A drone's rear radar stands on a flat 3 mm plate behind a 28 mm crossbar, and this part is the rear half of one of the two clamps that join plate to tube. From the tube's axis as datum, the front half has clearance holes 21.5 mm above and below, and the heads of its M4 x 12 screws bear 6 mm in front; the plate has holes at the same two heights and is fixed from behind with M4 x 8 screws. Plate and radar weigh 0.4 kg, shared by two clamps, and see 5 g bumps and wet fertiliser. The yearly need is 1,000.

Both neighbours are screwed at the same heights, from opposite sides. One M4 thread right through the block therefore serves both. The front screw enters 5.75 mm and the rear one 5 mm, which leaves 5 mm between their tips.

The block is 52 mm high and 16 mm wide, milled from 6061-T6 plate, with its back faced flat for the radar plate. That back lies 16 mm behind the tube's axis, so 2 mm of metal remains behind the tube. This is enough for a share of 10 N, and it keeps the plate clear of the tube. The front face starts 0.25 mm behind the axis, so that the clamp closes on the tube and not on its other half.

CAD program (CadQuery, mm):

```python
"""Collar seat."""

import cadquery as cq

BOTH = (1, -1)
BAR_D = 28
SADDLE_WIDTH = 16
SADDLE_GAP = 0.5
COLLAR_BACK = BAR_D / 2 + 2

# The collar's rear half, whose flat back carries the radar plate
r = BAR_D / 2
bar = cq.Workplane("YZ").circle(r).extrude(SADDLE_WIDTH / 2, both=True)
holes = (
    cq.Workplane("XZ")
    .pushPoints([(0, k * (r + 7.5)) for k in BOTH])
    .circle(4 / 2)
    .extrude(-COLLAR_BACK)
)

result = (
    cq.Workplane("YZ")
    .moveTo((SADDLE_GAP / 2 + COLLAR_BACK) / 2, 0)
    .rect(COLLAR_BACK - SADDLE_GAP / 2, 2 * (r + 12))
    .extrude(SADDLE_WIDTH / 2, both=True)
    .cut(bar)
    .cut(holes)
)
```
